- Ends the turn of a pneumatic swivel head by meeting a shock absorber.
- Hangs from the underside of a turning aluminium plate, 10 mm thick, which has a 6.6 mm hole for it at 42 mm from the swivel axis.
- The absorber's axis lies 33.5 mm below that underside, along the direction of travel. Its plunger is 8 mm across.
- A fixed ring of 32.5 mm radius about the swivel axis stands inside its path.
- The swivel's 3.7 N m press with 88 N at this radius; allow 200 N at impact, on every turn.
- Indoors, with carton dust. 300 a year.

A plain round pin does this. It needs no alignment about its own axis, and bright bar already has the finish for the plunger to strike. I take 303 stainless, which machines well and resists the steel plunger better than aluminium would.

The pin is 10 mm across and 39 mm long. It reaches 5.5 mm below the absorber's axis, so it covers the whole 8 mm plunger. Its inner side passes 37 mm from the swivel axis, 4.5 mm clear of the ring.

An M6 thread 13 mm deep in the upper end takes a screw through the plate. The weak spot is the joint at that chamfered mouth: the pin only butts against the plate, so the screw's clamp must hold it upright. A stainless M6 screw tightened to 6 N m clamps with about 5 kN. Grip the pin by its upper half meanwhile, which the plunger never meets. The faces meet on a ring 9.8 mm outside and 6.6 mm inside, with an area of 41 mm² and a section modulus of 73 mm³. The clamp presses there with 121 MPa, and 200 N x 33.5 mm takes 91 MPa off one edge and adds it to the other, so the joint stays shut.

The pressed edge then bears 212 MPa, 23% below the 276 MPa at which the plate's 6061-T6 yields. For this the chamfer at the upper end is only 0.1 mm. With 0.5 mm, as at the lower end, the ring would be 9 mm outside and its edge would bear 302 MPa, 9% above yield, and the screw could work slack.

The lathe faces both ends and taps one.

The part in FreeCAD (millimetres):

```python
"""Striker."""

import FreeCAD as App
import Part
from FreeCAD import Vector

PITCH = {3: 0.5, 4: 0.7, 5: 0.8, 6: 1, 8: 1.25, 10: 1.5, 12: 1.75, 22: 1.5}
MOUNT_T = 10
ACTUATOR_H = 45
HOUSING_Z = MOUNT_T + ACTUATOR_H
HOUSING_FLANGE = 8
DAMPER_Z = HOUSING_Z + HOUSING_FLANGE
STRIKER_D = 10
YOKE_Z = 104
SEAT_EDGE = 0.1  # the chamfer at the upper end, small so that the seat's edge doesn't press into the plate


def rod(d, z0, z1):
    """Round stock, or a hole, from z0 to z1 along z."""
    return Part.makeCylinder(d / 2, abs(z1 - z0), Vector(0, 0, min(z0, z1)))


def tap(d, depth):
    """A blind tapped hole that goes in against z; its tapping drill is three pitches deeper."""
    pitch = PITCH[d]
    thread = rod(d, 0.5, -depth)
    drill = rod(round(d - pitch, 1), 0, -depth - 3 * pitch)
    return thread.fuse(drill)


def chamfered(shape, z, lead):
    """Chamfers the round edge at height z."""
    return shape.makeChamfer(lead, [e for e in shape.Edges if abs(e.CenterOfMass.z - z) < 1e-4])


bottom = DAMPER_Z + 2 - YOKE_Z
pin = rod(STRIKER_D, bottom, 0)
# the lower end, then the upper
pin = chamfered(pin, bottom, 0.5)
pin = chamfered(pin, 0, SEAT_EDGE)

result = pin.cut(tap(6, 13)).removeSplitter()
Part.show(result)
```
